- This is the front shell of a toy robot's right leg and boot (right as seen from the front), toes pointing sideways.
- Datum: hip axis along y; x outward, z up; y = 0 is the joint with the rear shell, front is -y.
- Hip cover on the trunk: 11 mm radius about the datum.
- Lever tongue, 2.4 mm thick, 7.4 mm wide, centred on y = 0: 4.76 mm holes at (2.6, -16.6) and (3.8, -27).
- Sole, also 2.4 mm thick there: 4.76 mm holes at (9.5, -46.5) and (23, -48.6). Its tread spans x 3.4 to 29.5 and reaches y = -5.4 at z = -54.
- The rear shell has sockets on all four axes, y = 1.2 to 2.2. Three 2.3 x 8 mm tapping screws come in from behind, on all axes but (3.8, -27), with their heads seated at y = 3.5.
- Wheel, 14 mm across, on a 2 mm axle at (-4.2, -48.5): outer face y = -15.4, hollow to 11 mm across; its hub ends at y = -13.8, the axle at y = -16.05.
- Load: 8 N sideways at the sole.
- 200,000 a year.

Four things must be held in one closing movement: lever, sole, wheel and axle. I stack them all along y, so one ABS moulding that opens along y can carry every seat, with 1.5 mm walls.

Four 4.6 mm bosses pass through the holes of lever and sole and 1 mm into the rear shell. The sideways 8 N acts about 27 mm below the lower lever hole, and the lever's holes are 10.5 mm apart, so the bosses there see about 21 and 29 N. Ribs beside each boss back up the flat plates.

For the wheel I leave a pocket of 7.5 mm radius with 0.4 mm beyond its face. A 4.6 mm boss reaches into the wheel's hollow as far as its hub. It keeps the wheel on, and its blind 2.1 mm hole carries the axle's end, so no clip is needed.

The boot deepens toward the floor, which makes room for the wheel well forward. The top is cut round to clear the hip cover by about 0.4 mm.

The model, in build123d:

```python
"""Leg front right."""

import math
from functools import cache
from build123d import *

WALL = 1.5
DRAFT = 1.0
RIB_DRAFT = 0.6
LEAD_IN = 0.3
LINE_W, LINE_DEPTH = 0.7, 0.45  # panel lines
HIP = (25.5, 55)
LEG_ANGLE = 14.5
CURVE = 1
LOBE_R = 11
THIGH = [(-2, -5, 9.4, 10.6), (-7, -8.2, 12.4, 13.2), (-13, -9.6, 15.3, 14.4), (-19, -10.2, 17.2, 14.7), (-25.5, -10, 18, 14.3)]
THIGH_EDGE = [(-13, 0), (-13, -20), (3, -22.6, CURVE), (21, -23.4), (21, 0)]
SHIN = [(-17, -8.5, 15.2, 12.4), (-26, -8.8, 16, 12.8), (-40, -9.2, 18, 13.4)]
BOOT = [(-25.5, -9.6, 16.4, 13.4), (-30.5, -11.6, 19, 15), (-36.5, -13.6, 21.6, 16.4), (-42, -13.4, 22.3, 16.8), (-48, -11.4, 21.8, 16.3)]
BOOT_EDGE = [(-17, -27.5), (-9, -29.7), (-2.7, -31.9), (10.2, -32.7), (16.3, -28.6), (25, -27.5), (25, -42), (20, -43), (15.4, -45.1), (12.1, -42.8), (-2.9, -42.1), (-7, -46.5), (-9.7, -45.4), (-17, -41)]
FOOT = [(-36, -10, 19.2, 14.4), (-42, -10.5, 20.4, 15.1), (-48, -10.6, 20.8, 15.5), (-52, -9.5, 21.2, 15.5), (-54.6, -6.2, 21.2, 15.2)]
TOE = [(-42.2, 9, 24.5, 3.4), (-43.6, 5.5, 28.4, 7.2), (-46.3, 2, 32, 10.8), (-49.8, 0, 34.6, 13), (-52.4, 0, 35.5, 13.7), (-54.4, 0, 35.1, 13.5)]
LEG_FULL = {True: (4, 2.3), False: (3.1, 2.3)}  # front and back half: square on the inner side, round on the outer
FOOT_FULL = (5, 2.8)
FLARE, FLARE_Z = {True: 0.18, False: 0.76}, -42
HEEL_LINE = [(-1.3, -53.6), (-1.3, -49.1), (-3.9, -46.1), (-2.6, -44.7), (5, -45.2), (6.6, -46.8), (3.6, -48.9), (3.2, -53.6)]
TOE_LINES = [[(22.8, -45.2), (28.6, -46.2)], [(22.8, -46.8), (30.2, -47.7)]]
PILOT_D = 1.85
BOSS_R = 2.3
SPIGOT = 1
LEG_SCREWS, LEG_PEG = [(2.6, -16.6), (9.5, -46.5), (23, -48.6)], (3.8, -27)
TONGUE_T, TONGUE_W = 2.4, 7.4  # the flat of a lever, which the limb's halves close on
LIMB_GAP = 0.4  # between a limb and its lobe
WHEEL_R = 7
WHEEL_W = 3.8
RATCHET_T = 3
WHEEL_HUB_T = 5.2
RATCHET_Y = (-8.6, 17.5)  # inner faces of the front and the rear wheel
AXLE_X, AXLE_L = -4.2, 41
AXLE = (AXLE_X, (WHEEL_R - HIP[1] - AXLE_X * math.sin(math.radians(LEG_ANGLE))) / math.cos(math.radians(LEG_ANGLE)))
SOLE_X = (3.4, 29.5)
SOLE_HALF = 5.4
SHAFT_D = 2


def slope(degrees):
    return math.tan(math.radians(degrees))


def body(rows, grow=0.0, full=2.0, whole=False):
    """The front of a smooth solid along z through rows (z, x0, x1, depth), grown or shrunk all round. It reaches just past the parting, and its ends lean for draft."""
    sections, last = [], len(rows) - 1
    up = math.copysign(1, rows[-1][0] - rows[0][0])
    for k, (z, x0, x1, depth) in enumerate(rows):
        a, b = rows[max(k - 1, 0)], rows[min(k + 1, last)]
        rates = [way * (b[i] - a[i]) / (b[0] - a[0]) for i, way in ((1, -1), (2, 1), (3, 1))]
        end = up * ((k == last) - (k == 0))
        rise = grow * (end or -sum(r / math.hypot(1, r) for r in rates) / 3)
        left, right, front = (grow * math.hypot(1, r) + r * rise for r in rates)
        middle, half = (x0 - left + x1 + right) / 2, (x1 + right - x0 + left) / 2
        points = []
        for step in range(20):
            s, c = math.sin(math.radians(18 * step)), math.cos(math.radians(18 * step))
            n = full[s > 0] if isinstance(full, tuple) else full
            r = (abs(s) ** n + abs(c) ** n) ** (-1 / n)
            y = (depth + front) * r * c
            points.append((middle + half * r * s, y, z + rise + end * y * slope(DRAFT)))
        sections.append(Wire([Edge.make_spline(points, periodic=True, parameters=list(range(21)))]))
    loft = Solid.make_loft(sections)
    return loft if whole else common(loft, FRONT.moved(Location((0, PAST, 0))))


def beside(points, by, closed=True):
    """The points moved to the right of their way."""
    out = []
    for k, p in enumerate(points):
        ways = [Vector(b[0] - a[0], b[1] - a[1]).normalized() for a, b, there in ((points[k - 1], p, k > 0), (p, points[(k + 1) % len(points)], k < len(points) - 1)) if closed or there]
        way = (ways[0] + ways[-1]) * (by / (1 + ways[0].dot(ways[-1])))
        out.append((p[0] + way.Y, p[1] - way.X, *p[2:]))
    return out


def outline(points, y, grow=0.0):
    """The closed wire through points (x, z) at y."""
    area = sum(a[0] * b[1] - a[1] * b[0] for a, b in zip(points, points[1:] + points[:1]))
    points, edges, run = beside(points, grow if area > 0 else -grow), [], []
    for p in points + points[:1]:
        run.append((p[0], y, p[1]))
        if len(p) == 2 and len(run) > 1:
            edges.append(Edge.make_line(*run) if len(run) == 2 else Edge.make_three_point_arc(*run) if len(run) == 3 else Edge.make_spline(run))
            run = run[-1:]
    return Wire(edges)


def prism(points, at=0.0, grow=0.0, draft=DRAFT, span=(3, -42)):
    """An outline drawn along y: true to size at y = at, and narrower toward -y by the draft."""
    return Solid.make_loft([outline(points, y, grow + (y - at) * slope(draft)) for y in span], ruled=True)


def box(x0, x1, z0, z1):
    return [(x0, z0), (x1, z0), (x1, z1), (x0, z1)]


def post(at, r, y0, y1, draft=0.0):
    """A round post or hole along y at (x, z), of radius r at y0, which widens toward y1 by the draft."""
    plane, length = Plane((at[0], y0, at[1]), x_dir=(0, 0, 1), z_dir=(0, y1 - y0, 0)), abs(y1 - y0)
    return Solid.make_cone(r, r + length * slope(draft), length, plane) if draft else Solid.make_cylinder(r, length, plane)


def peg(at, r, y0, y1, lead_in=LEAD_IN):
    """A post that narrows by the draft toward its free end at y1, which has a lead-in."""
    shape = post(at, r, y0, y1, -RIB_DRAFT)
    return shape.chamfer(lead_in, None, shape.edges().filter_by(GeomType.CIRCLE).group_by(Axis.Y)[-1 if y1 > y0 else 0])


def block(x0, x1, y0, y1, z0, z1):
    return Solid.make_box(x1 - x0, y1 - y0, z1 - z0, Plane((x0, y0, z0)))


def one(shape):
    return max(shape.solids(), key=lambda s: s.volume)


def union(first, *others):
    """Each solid overlaps one before it."""
    for other in others:
        first = one(first.fuse(other))
    return first


def common(first, *others):
    for other in others:
        first = one(first.intersect(other))
    return first


def less(first, *others):
    for other in others:
        first = one(first.cut(other))
    return first


def panel_line(points, at, under, reach=12):
    """The cutter of a panel line that lies near y = at, down to the body under it."""
    rim = beside(points, LINE_W / 2, False) + beside(points, -LINE_W / 2, False)[::-1]
    return less(prism(rim, at, draft=-RIB_DRAFT, span=(min(at + reach, -1), at - reach)), under)


FRONT, PAST = block(-90, 90, -60, 0, -90, 210), 1.6


def pilot(at, y0, y1, d=PILOT_D):
    """The cored hole for a tapping screw, from its mouth at y0."""
    return post(at, d / 2, y0, y1, -RIB_DRAFT)


def boss(at, end, floor=-31, ribs=None):
    """A screw boss that ends at y = end and is cored down to the wall. With ribs = (y, length), a part lies on two ribs beside it."""
    shape = post(at, BOSS_R, end, floor, RIB_DRAFT)
    if ribs:
        shape = union(shape, rib(box(at[0] - 0.5, at[0] + 0.5, at[1] - ribs[1] / 2, at[1] + ribs[1] / 2), ribs[0], floor + math.copysign(1, floor)))
    return less(shape, pilot(at, end - math.copysign(0.1, floor), floor + math.copysign(2, floor)))


def boss_end(at, end):
    """What a front half's boss has past the parting."""
    return less(peg(at, BOSS_R - 0.02, 0, end), post(at, PILOT_D / 2 + 0.01, -1, end + 1, RIB_DRAFT))


def rib(points, end, floor):
    """A rib that is true to its outline at its free end, and thickens toward its floor."""
    return prism(points, end, draft=math.copysign(RIB_DRAFT, floor - end), span=(end, floor))


def notch(points, depth):
    """An opening in the rim of a front half."""
    return prism(points, -depth, span=(2, -depth))


def flared(rows, front):
    return [(z, x0, x1, depth * (1 + FLARE[front] * min(1, z / FLARE_Z))) for z, x0, x1, depth in rows]


@cache
def leg_body(front, grow=0.0):
    thigh = common(body(flared(THIGH, front), grow, LEG_FULL[front]), prism(THIGH_EDGE, -10, grow))
    boot = common(body(flared(BOOT, front), grow, LEG_FULL[front]), prism(BOOT_EDGE, -13, grow, 2))
    return union(body(flared(SHIN, front), grow, LEG_FULL[front]), thigh, body(flared(FOOT, front), grow, FOOT_FULL), body(TOE, grow, 2.3), boot)


def leg_skin(front):
    with BuildPart() as skin:
        add(leg_body(front))
        if front:
            add(panel_line(HEEL_LINE, -17, body(flared(FOOT, front), -LINE_DEPTH, FOOT_FULL), 4), mode=Mode.SUBTRACT)
            add([panel_line(line, -8, body(TOE, -LINE_DEPTH, 2.3), 7) for line in TOE_LINES], mode=Mode.SUBTRACT)
        add(FRONT, mode=Mode.INTERSECT)
    return skin.part


def lobe_socket():
    """The round gap between a limb and its lobe."""
    return post((0, 0), LOBE_R + LIMB_GAP - 0.05, 3, -30, RIB_DRAFT)


def boot_notch(front):
    """For a wheel and the sole."""
    reach = abs(RATCHET_Y[not front]) + RATCHET_T + WHEEL_W + 0.4
    sole = notch(box(AXLE[0], SOLE_X[1] + 0.15, -57, -52.4), SOLE_HALF + 0.15)
    return union(post(AXLE, WHEEL_R + 0.5, -reach, 2, RIB_DRAFT), sole)


def axle_boss(front):
    """Reaches into the wheel, keeps it on the axle, and carries the axle's end."""
    return post(AXLE, 2.3, -abs(RATCHET_Y[not front]) - WHEEL_HUB_T, -32, RIB_DRAFT)


def axle_seat(front):
    """The blind hole in that boss, with a lead-in."""
    start, end = abs(RATCHET_Y[not front]) + WHEEL_HUB_T, abs(sum(RATCHET_Y) / 2 + (-1 if front else 1) * AXLE_L / 2)
    seat = SHAFT_D / 2 + 0.05
    return union(post(AXLE, seat, -start, -end - 0.2), post(AXLE, seat - 0.1, -start - LEAD_IN - 0.1, 0.1 - start, 45))


with BuildPart() as leg:
    add(leg_skin(True))
    with BuildPart(mode=Mode.SUBTRACT):
        add(union(leg_body(True, -WALL), boot_notch(True)))
        add([axle_boss(True), *[boss(at, 0, -22, (-TONGUE_T / 2, TONGUE_W)) for at in (*LEG_SCREWS, LEG_PEG)]], mode=Mode.SUBTRACT)
    add([lobe_socket(), axle_seat(True)], mode=Mode.SUBTRACT)
    add([boss_end(at, TONGUE_T / 2 + SPIGOT) for at in (*LEG_SCREWS, LEG_PEG)])

result = leg.part
```
